- Closes the underside of a motor housing that hangs over an optical bench, against dropped screws and fingers.
- Datum: the housing's lower edge, the stage's middle plane, and the housing's front end. Sizes in mm.
- Housing: 129 long, 87 wide, rear corners R14, walls 2 thick.
- Fixed to a steel bracket, 3 thick, whose underside is level with the datum: M3 threads 45 and 75 from the front, 25.5 each side of the middle.
- Two screw heads, 5.6 across, hang 2.4 below the bracket, 50 from the front and 8 each side of the middle.
- The motor's flank is 0.5 above the datum; the bench is 6.5 below.
- No load but handling.
- 150 a year.

Nothing may rise above the housing's edge, as the motor is 0.5 away, so this is a flat plate screwed on from below. It is 1 mm 5052-H32 sheet, cut by laser and anodised. At that thickness, M3 x 4 screws use the full 3 mm of the bracket's thread, and their heads still clear the bench by 3.

The outline stays 1.2 inside the housing's, so the plate's edge does not show or catch, yet it still laps the 2 mm walls by 0.8.

A window of 22 x 30 lets the bracket's two screw heads hang through, and the plate lies flat on the bracket. The bracket closes that window from above. Four 3.4 mm holes take the screws, with enough play to centre the plate by eye.

The part in FreeCAD (millimetres):

```python
"""Housing floor, drawn where it sits in the stage: the housing's front end is at x = -300, its lower edge at z = 6.5 and the middle plane at y = 0. The housing runs toward -x, and z points up."""

import FreeCAD as App
import Part
from FreeCAD import Vector

SIDES = (-1, 1)
M3_CLEAR = 3.4


def four(a, b):
    """The corners of a rectangle about the origin."""
    return [(i * a, j * b) for i in SIDES for j in SIDES]


BASE_L = 600
RAIL_END = BASE_L / 2
BODY_Y = 43.5
SKIRT_Z = 6.5
REAR_X = -429
REAR_R = 14
PORT_X = -360
WALL = 2
PAN_T, PAN_INSET, PAN_WINDOW = 1, 1.2, (22, 30)  # the housing's floor
BRACKET_BOLTS = [(-350, s * 8) for s in SIDES]
PAN_BOLTS = [(PORT_X + x, y) for x, y in four(15, 25.5)]


def slab(x0, x1, width):
    """A plate from x0 to x1, centred on y = 0, as thick as the floor."""
    return Part.makeBox(x1 - x0, width, PAN_T, Vector(x0, -width / 2, SKIRT_Z - PAN_T))


def upright(shape):
    """The vertical edges of a plate."""
    return [e for e in shape.Edges if e.BoundBox.ZLength > PAN_T / 2]


floor = slab(REAR_X + PAN_INSET, -RAIL_END - PAN_INSET, 2 * (BODY_Y - PAN_INSET))
floor = floor.makeFillet(REAR_R - PAN_INSET, [e for e in upright(floor) if e.CenterOfMass.x < PORT_X])
floor = floor.makeFillet(WALL, [e for e in upright(floor) if e.CenterOfMass.x > PORT_X])

window_x = BRACKET_BOLTS[0][0]
window = slab(window_x - PAN_WINDOW[0] / 2, window_x + PAN_WINDOW[0] / 2, PAN_WINDOW[1])
window = window.makeFillet(WALL, upright(window))
holes = [Part.makeCylinder(M3_CLEAR / 2, PAN_T, Vector(x, y, SKIRT_Z - PAN_T)) for x, y in PAN_BOLTS]

result = floor.cut([window] + holes)
Part.show(result)
```
